Six loose claws in the nose of a spindle must fold inward by themselves when their cone moves forward, and stay evenly spaced. Their rear ends form a 45° funnel, 28.6 mm wide at 57.2 mm behind the nose face and 15.1 mm at 50.45 mm, with 3.2 mm gaps between the claws; pushing on this funnel folds them, with about 0.6 mm of travel. The part that pushes can slide on a 15 mm stem and in a 26 mm bore that starts 61 mm deep, and is driven by a coil spring, 25.4 mm across in 2 mm wire, that stands 82 mm deep and is 30 mm long when free.

A ring can push all six claws at once. I turn it from alloy steel to 25.9 mm outside, for the 26 mm bore, and 15.1 mm inside, for the stem. Its front rim meets the 45° funnel 55.85 mm deep and drives the claws' tails outward, which folds their hooks in.

With a 9 mm body, almost 4 mm stays in the bore, and more than 3 mm after the 0.6 mm of travel, so the ring cannot drop into the wider space ahead. The spring is left 17 mm of its 30 mm and bears on the flat rear face.

Six milled teeth, 5 mm long and 2.8 mm wide, stand in the gaps between the claws with 0.2 mm on each side. They keep the spacing. The teeth begin at 20 mm diameter, well clear of the stem.

The part in CadQuery (millimetres):

```python
"""Claw keeper.

The axis is Y, with the teeth toward +Y, the spindle's nose. y = 0 is the flat rear face, which lies 64.85 mm behind the nose face.
"""

import cadquery as cq

GRIPPER_D = 26
CLAWS = 6
CLAW_GAP = 3.2
NECK_D = 15
KEEPER_D, KEEPER_L, TOOTH_W, TOOTH_L, TOOTH_FROM = GRIPPER_D - 0.1, 9, CLAW_GAP - 0.4, 5, 20
KEEPER_BORE = [(NECK_D + 0.1, 0), (NECK_D + 0.1, KEEPER_L), (TOOTH_FROM, KEEPER_L), (TOOTH_FROM, KEEPER_L + TOOTH_L)]


def rear_face(y=0):
    """A plane across the axis that is drawn on in x and z; it looks to the rear."""
    return cq.Workplane("XZ", origin=(0, y, 0))


def turn(outside, bore):
    section = [(d / 2, y) for d, y in outside + bore[::-1]]
    return cq.Workplane("XY").polyline(section).close().revolve(360, (0, 0, 0), (0, 1, 0))


# Everything between the teeth, with a window left for each tooth
gaps = (
    rear_face(KEEPER_L)
    .circle(KEEPER_D)
    .polarArray(KEEPER_D / 2, 180 / CLAWS, 360, CLAWS)
    .rect(KEEPER_D / 2, TOOTH_W)
    .extrude(-TOOTH_L)
)

result = turn([(KEEPER_D, 0), (KEEPER_D, KEEPER_L + TOOTH_L)], KEEPER_BORE).cut(gaps)
```
